The cap closes the back of a robot joint over its drive board. It is the part of the joint that clients see most, and it comes off for service. The same cap fits three joints of each robot: 600 a year.

Datum: the tops of four posts with M3 threads, on a 47 mm radius at 65°, 115°, 245° and 295°; Z points outward. The board, 109 mm across, has its outer face at Z −12, and leads arch 13 mm above it. The housing's rim is 118 mm outside and 110 mm inside. It crosses the axis at Z −18.6 and slants 12°, rising toward 0°. A foam gasket 3 mm thick lies on it and should be squeezed by a third.

Keep the outer face below Z 10. Surfaces are wiped with cleaner after each client, and screw heads must not stand proud.

Six hundred equal caps a year justify one injection tool. PC-ABS takes knocks and gives a clean surface. Thread lock would crack it, so the screws go in dry. Cleaners with solvents or amines can crack it too, first at the screws, so the cleaner must be one that its maker clears for PC-ABS.

The wall is 2.5 mm with 3° of draft, and the outer edge has a 4 mm radius. The face lies at Z 7.4. Its inside is 16.9 mm above the board, clear of the leads.

Four bosses hang from the face and seat on the posts, so the posts, not the gasket, set the cap's height. The slanted edge stops 2 mm above the rim, which squeezes the foam by a third. Webs tie the bosses to the wall; they are 1.8 mm thick at the face and 1.5 mm at their free edge. M3 heads sit on 2.5 mm of plastic in wells, 1.9 mm below the face.

A bead 3 mm high runs round the edge and stands 1.2 mm out. Two fields of 13 grooves, 2 mm wide and 1 mm deep, mark the face and leave 1.5 mm of wall.

CAD program (FreeCAD, mm):

```python
"""Large cap. Here z runs from the axis of the joint's side port; the tops of the posts, the brief's Z 0, lie at z = 67.6."""

import math
import FreeCAD as App
import Part
from FreeCAD import Vector

# Z is the joint's axis, from the output end to the cap; the side port lies along X at z = 0.
end = -64  # output end of the housing
top = 75  # top of the cap
rim = 49  # middle of the slanted rim
rim_d = 118
cap_wall = 2.5
cap_grooves = 13  # in each of the two ribbed fields
screw = 4
gear_h = 26
bearing_w = 7
stack = 22
winding = 6
post_r = 47
post_angles = (65, 115, 245, 295)
post_h = 35

RIM_SLANT, GASKET_T, CAP_DRAFT, CAP_BEAD = 12, 3, 3, 3
GROOVE_W, GROOVE_H, GROOVE_PITCH, GROOVE_START = 2, 1, 5.5, 11
BOARD_T = 1.6
CAP_POST_H = 12
SQUEEZED = 0.66  # fitted share of a foam seal's thickness
BOSS_DRAFT = 2

gear_0 = end + screw + 1
gear_1 = gear_0 + gear_h
shoulder = gear_1 + screw
stack_0 = shoulder + winding + 3
stack_1 = stack_0 + stack
ledge = stack_1 + winding + 3
rear_0 = ledge - 2
rear_1 = rear_0 + bearing_w + 3
board = rear_1 + post_h
cap_seat = board + BOARD_T + CAP_POST_H


def on_circle(shape, radius, angles):
    """Copies of the shape, moved out along x by the radius and turned about z."""
    out = App.Placement(Vector(radius, 0, 0), App.Rotation())
    turns = [App.Placement(Vector(0, 0, 0), App.Rotation(Vector(0, 0, 1), a)) for a in angles]
    return [shape.transformed((turn * out).toMatrix()) for turn in turns]


def cap_d(z):
    return rim_d - 1 - 2 * (z - rim) * math.tan(math.radians(CAP_DRAFT))


def cap_cone(wall=0, edge=4):
    height = top - wall
    cone = Part.makeCone(cap_d(0) / 2 - wall, cap_d(height) / 2 - wall, height)
    top_edge = max(cone.Edges, key=lambda e: e.CenterOfMass.z)
    return cone.makeFillet(edge - wall, [top_edge])


def above_parting(height):
    """A slab of this height that stands on the slanted parting plane."""
    slab = Part.makeBox(200, 200, height, Vector(-100, -100, GASKET_T * SQUEEZED))
    slab.Placement = App.Placement(Vector(0, 0, rim), App.Rotation(Vector(0, 1, 0), -RIM_SLANT))
    return slab


def cap_skin():
    """The cap as the cavity forms it: wedge, bead, screw wells and grooves."""
    bead = cap_cone(-1.2).common(above_parting(CAP_BEAD))
    skin = cap_cone().common(above_parting(100)).fuse(bead).removeSplitter()

    well = cap_seat + cap_wall
    pin = Part.makeCone(1.7, 1.8, well - cap_seat, Vector(0, 0, cap_seat))
    pin = pin.fuse(Part.makeCone(3.1, 3.3, top - well, Vector(0, 0, well)))
    skin = skin.cut(on_circle(pin, post_r, post_angles))

    screw_x = post_r * math.cos(math.radians(post_angles[0]))
    screw_y = post_r * math.sin(math.radians(post_angles[0]))
    grooves = []
    for k in range(cap_grooves):
        x = (k - (cap_grooves - 1) / 2) * GROOVE_PITCH
        groove_end = round(screw_y - 7 if abs(abs(x) - screw_x) < 7.5 else math.sqrt((post_r + 2) ** 2 - x * x))
        for y in (GROOVE_START, -groove_end):
            grooves.append(Part.makeBox(GROOVE_W, groove_end - GROOVE_START, GROOVE_H,
                                        Vector(x - GROOVE_W / 2, y, top - GROOVE_H)))
    return skin.cut(grooves)


def cap_room():
    """The room in the cap, less the bosses that seat on the posts and the webs that tie them to the wall."""
    height = top - cap_seat
    inset = height * math.tan(math.radians(BOSS_DRAFT))
    boss = Part.makeCone(4.9 - inset, 4.9, height, Vector(0, 0, cap_seat))

    sections = []
    for z, d in ((cap_seat, inset), (top, 0)):
        x0, x1, y = d, 12 - d, 1 - d
        sections.append(Part.makePolygon([Vector(x0, -y, z), Vector(x1, -y, z), Vector(x1, y, z),
                                          Vector(x0, y, z), Vector(x0, -y, z)]))
    web = Part.makeLoft(sections, True, True)

    boss = boss.fuse(web).removeSplitter()
    return cap_cone(cap_wall).cut(on_circle(boss, post_r, post_angles))


def make_cap():
    return cap_skin().cut(cap_room()).removeSplitter()


result = make_cap()
Part.show(result)
```
